A 2.8 t cart is craned by four swivel rings, two on each side wall. Please design the piece behind the wall that each ring screws into.

Measure from the wall's inner face, on the ring's axis. The wall is 6 mm thick with a 22 mm hole. The ring has an M20 stud that reaches 24 mm past the inner face. A 12 mm cross plate stands at right angles to the wall, directly below the axis, and will be cut to suit your piece. Above, a rubber strip on the deck comes down to 27 mm over the axis.

Count on only two slings pulling, at 30 degrees from vertical: 16 kN on one ring, mostly upward. We need 80 a year.

The wall alone is too thin to hold an M20 thread, and an upward pull would bend it. A round boss welded behind it, with the cross plate under it, passes the pull into that plate's edge.

I turn it from S355 bar, which welds well. It is 42 mm across, which leaves 11 mm of steel round the thread and 6 mm below the rubber strip. At 50 mm long it gives a good length of weld along the cross plate.

The thread is 30 mm deep, so the stud's 24 mm, or 1.2 diameters, engages fully without bottoming. The tap drill runs on to 37.5 mm plus its point, and the inner end stays closed. Both ends have a 1 mm chamfer. The thread is masked when the frame is painted.

CAD program (CadQuery, mm):

```python
"""Hoist boss."""

from math import radians, tan
import cadquery as cq

HOIST_M = 20
HOIST_BOSS_D = 42
HOIST_BOSS_L = 50
PITCH = {3: 0.5, 4: 0.7, 5: 0.8, 6: 1, 8: 1.25, 10: 1.5, 12: 1.75, 16: 2, 20: 2.5}
CORE = {3: 2.5, 4: 3.3, 5: 4.2, 6: 5, 8: 6.8, 10: 8.5, 12: 10.2, 16: 14, 20: 17.5}


def drilled_depth(m, depth):
    return depth + 3 * PITCH[m]


def tapped(m, depth):
    """Blind threads from the face at z, with the tap drill's run-on and its point."""
    deep, point = drilled_depth(m, depth), CORE[m] / 2 / tan(radians(59))
    return (
        cq.Workplane("XZ")
        .polyline([
            (0, 0),
            (m / 2, 0),
            (m / 2, -depth),
            (CORE[m] / 2, -depth),
            (CORE[m] / 2, -deep),
            (0, -deep - point),
        ])
        .close()
        .revolve(360, (0, 0), (0, 1))
    )


HOIST_THREAD = 30

boss = (
    cq.Workplane("XY")
    .circle(HOIST_BOSS_D / 2)
    .extrude(-HOIST_BOSS_L)
    .edges("%CIRCLE")
    .chamfer(1)
    .cut(tapped(HOIST_M, HOIST_THREAD))
)

result = boss
```
